A reversing robot needs a range sensor that looks straight back through a round skirt. This seat holds the right-hand one.

At the sensor's height, 140 mm above the floor, the skirt's outside is a 301 mm radius about the robot's axis, and its wall is 4 mm. The sensor's axis is level, parallel to the direction of travel and 172 mm right of the middle, so it meets the wall at a slant of about 35 degrees. A 32 mm hole is cut there along the sensor's axis.

The sensor has an M20 body with 20 mm of thread, behind a 25 mm collar. The collar's seat lies 236 mm behind the robot's axis. A 4 mm nut, 24 across flats, closes from inside. The chassis top is at 108 mm.

The sensor weighs 45 g. The seat must not turn or let splashes in, and is fitted once, from inside. 100 a year; its outside must match the white skirt.

The seat has to turn a slanting, curved wall into two faces square to the sensor. That shape could be moulded with a straight draw along the sensor's axis, but 100 a year would not pay for a tool, so it is printed in PA12.

A 31.4 mm cup fills the 32 mm hole and is trimmed flush with the skirt's outside. Inside it, a 27 mm bore gives the 25 mm collar room, and a 20.5 mm hole passes the thread.

The cup's floor is 12 mm thick. The wall slants away so much that a floor under about 7 mm would let the nut's outer corner hit the flange. With the 4 mm nut it uses 16 of the 20 mm of thread.

A 52 mm flange, 2 mm thick, follows the wall's inner curve with 0.15 mm for adhesive. It seals the hole, and because of the slant it seats in one position only, so the sensor always points straight back. Its lower edge clears the chassis by 6 mm.

The model, in FreeCAD:

```python
"""Right sensor seat."""

import math
import FreeCAD as App
import Part
from FreeCAD import Vector

SIDES = (1, -1)
GLUE = 0.15
PARTING_DRAFT = 1.5
SKIRT_WALL = 4.0
HEM_Z = 30
SKIRT_ROWS = [(HEM_Z, 288, 288, 288), (90, 297, 297, 297), (140, 301, 301, 301), (200, 295, 299, 291), (300, 270, 281, 259), (450, 218, 240, 196),
              (600, 149, 179, 122), (700, 105, 133, 85), (760, 88, 105, 74), (800, 81, 85, 70), (825, 80, 78, 70)]
SOCKET_Z = 140
REAR_SONAR_X, REAR_SONAR_Y = 172, 236
CUP_D = 31.4
CUP_BORE = 27
CUP_FLOOR = 12
CUP_FLANGE = (52, 2)
SONAR_HOLE = 20.5


def even(rows, count):
    """Rows at even steps, on curves that pass through the given ones and never overshoot them."""
    steps = [math.hypot(b[0] - a[0], max(abs(v - u) for u, v in zip(a[1:4], b[1:4]))) for a, b in zip(rows, rows[1:])]
    rates = [[(v - u) / h for u, v in zip(a, b)] for a, b, h in zip(rows, rows[1:], steps)]
    slopes = [rates[0], *([2 * p * q / (p + q) if p * q > 0 else 0 for p, q in zip(a, b)] for a, b in zip(rates, rates[1:])), rates[-1]]
    out = []
    for i in range(count):
        s, k = i * sum(steps) / (count - 1), 0
        while k < len(steps) - 1 and s > steps[k]:
            s, k = s - steps[k], k + 1
        t, h = s / steps[k], steps[k]
        out.append([(1 + 2 * t) * (1 - t) ** 2 * a + t * (1 - t) ** 2 * h * p + t * t * (3 - 2 * t) * b + t * t * (t - 1) * h * q
                    for a, b, p, q in zip(rows[k], rows[k + 1], slopes[k], slopes[k + 1])])
    return out


def inset(rows, wall):
    """The rows of a surface that lies one wall further in."""
    out = []
    for k, row in enumerate(rows):
        a, b = rows[max(k - 1, 0)], rows[min(k + 1, len(rows) - 1)]
        moved = [row[i] - wall * math.hypot(1, (b[i] - a[i]) / (b[0] - a[0])) for i in (1, 2, 3)]
        out.append([row[0], *moved])
    return out


def half_section(z, half_width, depth):
    """Half a level section, closed along y = 0."""
    angles = [math.pi * k / 16 for k in range(17)]
    points = [Vector(half_width * math.cos(a), depth * math.sin(a), z) for a in angles]
    ends = [Vector(-math.tan(math.radians(PARTING_DRAFT)), s, 0) for s in SIDES]
    curve = Part.BSplineCurve()
    curve.interpolate(Points=points, Parameters=[float(k) for k in range(17)], InitialTangent=ends[0], FinalTangent=ends[1])
    return Part.Wire([curve.toShape(), Part.LineSegment(points[-1], points[0]).toShape()])


def skirt_rows(wall):
    return inset(even(SKIRT_ROWS, 30), wall)


def skirt_body(wall=0.0):
    """The back half of the bell, one wall in from its outside."""
    sections = [half_section(z, half, back) for z, half, front, back in skirt_rows(wall)]
    return Part.makeLoft(sections, True, False, False, 8)


def cup_cylinder(diameter, start, length):
    """A cylinder on the axis of the left cup, from a start measured along +y from the sensor's seat."""
    return Part.makeCylinder(diameter / 2, length, Vector(REAR_SONAR_X, REAR_SONAR_Y + start, SOCKET_Z), Vector(0, 1, 0))


def make_left_sensor_seat():
    """Bonded behind the skirt, it holds a rear sensor along the way of travel; the slanting wall lets it go in one way only"""
    depth = SKIRT_WALL + GLUE
    flange = cup_cylinder(CUP_FLANGE[0], -CUP_FLANGE[0], 2 * CUP_FLANGE[0])
    flange = flange.common(skirt_body(depth)).cut(skirt_body(depth + CUP_FLANGE[1]))

    seat = cup_cylinder(CUP_D, -CUP_FLOOR, 2 * CUP_D).common(skirt_body())
    seat = seat.fuse(flange).removeSplitter()
    seat = seat.cut(cup_cylinder(CUP_BORE, 0, 2 * CUP_D))
    seat = seat.cut(cup_cylinder(SONAR_HOLE, -2 * CUP_FLOOR, 4 * CUP_FLOOR))
    return seat.removeSplitter()


result = make_left_sensor_seat().mirror(Vector(0, 0, 0), Vector(1, 0, 0))
Part.show(result)
```
